- Stands behind the cockpit of a wooden toy racing car, holds the front of the engine cover together and shows an air intake above the driver's place.
- Datum: centreline, z up from the deck's top face.
- Engine cover: three upright plates side by side, each 3 ± 0.1 mm thick, 14 to 15 mm high at the front. Each has a tab that points forward, 3 mm long and 7.06 mm high, centred at z 7.5. The cover's other tabs fix it in the deck.
- Deck: 3 mm thick, with a notch 5 mm wide and 3 mm long fore and aft under this part, open to the cockpit in front.
- Height limit: z 28.
- Children push it onto the cover by hand, then press both into the deck.
- 5,000 a year.

Three loose plates have to be bound at their front end, so the hoop is a plate with one window around all three tabs. It is 3 mm poplar plywood, as deep as the tabs are long, and laser cut with the face grain upright.

The window is 9.3 mm wide, 3.1 mm for each plate, and 7 mm high. The tabs therefore grip by 0.06 mm on their height, which the cutting controls, and not on the sheet's thickness.

The plate is 16 mm wide and 18 mm high, so it stands above the cover, with upper corners rounded to 7 mm. That leaves 3.35 mm of wood on each side of the window. The intake is a 3 mm hole at z 15, with 2.5 mm of wood below it and 1.5 mm above.

A foot, 4.5 mm wide and 3 mm deep, enters the deck's notch with 0.25 mm of play on each side. It only guides, since the cover already fixes the hoop.

The part in CadQuery (millimetres):

```python
"""Roll hoop, drawn flat as it is cut: the brief's z is y here, and z is the plate's thickness."""

import cadquery as cq

T = 3  # every slot and stack follows this: set it to the measured batch of sheet
SPREAD = 0.1  # the sheets of a batch are sorted to T within this
SLOT = T + SPREAD  # the room for one plate; a stack has it for each of its plates
GAP = 0.25  # at each cut edge that only guides or passes another
TAB = 5
COVER_ROOM = 3 * SLOT
HOOP_W, HOOP_H, HOOP_R = 16, 18, 7
WINDOW_H, WINDOW_Z, AIR_D, AIR_Z = 7, 7.5, 3, 15

# guides in the deck's notch
tab = cq.Workplane("XY").box(TAB - 2 * GAP, T, T, centered=(True, False, False)).translate((0, -T, 0))

hoop = (
    cq.Workplane("XY")
    .box(HOOP_W, HOOP_H, T, centered=(True, False, False))
    .edges("|Z")
    .edges(">Y")
    .fillet(HOOP_R)
    .union(tab)
    .faces(">Z")
    .workplane(origin=(0, 0, 0))
    .moveTo(0, WINDOW_Z)
    .rect(COVER_ROOM, WINDOW_H)
    .cutThruAll()
    .moveTo(0, AIR_Z)
    .hole(AIR_D)
)

result = hoop
```
